Background: a robot hangs from a power line by two arms that swing sideways. Each arm turns on a foot that stands on the robot's deck, and an electric cylinder beside it moves the arm.

Origin on the arm's pivot axis, which is x; y toward the cylinder, z up; mm.
- Arm eye: 40 wide plus two 1 mm bush flanges, radius 12. Its pin is a shoulder screw 10 x 50 with M8 thread.
- Cylinder eye at y 86, z 5: 8 wide plus two 1 mm flanges. Pin: shoulder screw 6 x 20, M5.
- Deck top at z -25.5, 4.76 thick, with M5 clearance holes at x -24 and 20, y 22 and 62, reached only from below.
- Pull on the pivot: 420 N upward, the whole robot on one arm. Cylinder: 400 N at peak.
- Outdoors; 80 a year.

Both pins must stay parallel and at a fixed distance, so I mill their supports and the base from one block of 6061, and anodise it black.

The base is 8 mm thick, with four M5 threads right through for the screws from below. Two cheeks leave 42.1 mm for the arm's eye and its flanges, 0.05 mm a side. One cheek has the M8 thread, the other a 10.02 mm bore. That cheek ends at x 28.9, just short of the screw's 50 mm shoulder, so tightening the screw can't squeeze the eye. The cylinder's fork is laid out alike, with a 10.2 mm gap.

The pull of 420 N acts 22 mm from the first screws. There the base, less its two holes, is 53 mm wide and bends at 420 x 22 / 564 = 16 MPa. That leaves enough in hand for a window between the screws, which saves weight: even with the full moment, the 43 mm left beside it bend at only 20 MPa.

The model, in CadQuery:

```python
"""Arm foot. Carries the arm's pivot and the cylinder's foot; +y is the side to which the arm swings."""

import cadquery as cq

WALL = 2.5
LEDGE_Z = 192
DECK_Z = LEDGE_Z - WALL
PIVOT_Z = 215
EYE_W, EYE_R, FOOT_T, FOOT_X, FOOT_Y = 40, 12, 8, (-34, 28.9), (-14, 100)
FOOT_SCREWS = [(x, y) for x in (-24, 20) for y in (22, 62)]
CLEVIS_W = 31
CYLINDER_FOOT = (86, 5)


def about(middle, size):
    return middle - size / 2, middle + size / 2


def prism(xs, ys, r, span):
    return (
        cq.Workplane("XY", origin=((xs[0] + xs[1]) / 2, (ys[0] + ys[1]) / 2, span[0]))
        .rect(xs[1] - xs[0], ys[1] - ys[0])
        .extrude(span[1] - span[0])
        .edges("|Z")
        .fillet(r)
    )


def bore(start, d, depth):
    """A round hole that starts at a point and runs along -x."""
    return cq.Workplane("YZ", origin=start).circle(d / 2).extrude(-depth)


floor = DECK_Z - PIVOT_Z
eye, fork = EYE_W / 2 + 1.05, 5.1

foot = prism(FOOT_X, FOOT_Y, 3, (floor, floor + FOOT_T))
for xs in ((FOOT_X[0], -eye), (eye, FOOT_X[1])):
    foot = foot.union(prism(xs, (FOOT_Y[0], -FOOT_Y[0]), 3, (floor, EYE_R)))
for xs in ((-CLEVIS_W / 2 - 2, -fork), (fork, 20 - fork)):
    foot = foot.union(prism(xs, about(CYLINDER_FOOT[0], 16), 2, (floor, CYLINDER_FOOT[1] + 7)))

foot = (
    foot.cut(prism((-12, 8), (24, 60), 6, (floor, 0)))
    .cut(bore((FOOT_X[1], 0, 0), 10.02, FOOT_X[1]))
    .cut(bore((-eye, 0, 0), 8, -FOOT_X[0] - eye))
    .cut(bore((20 - fork, *CYLINDER_FOOT), 6.02, 15))
    .cut(bore((-fork, *CYLINDER_FOOT), 5, 13))
    .cut(cq.Workplane("XY", origin=(0, 0, floor)).pushPoints(FOOT_SCREWS).circle(5 / 2).extrude(FOOT_T))
)

result = foot
```
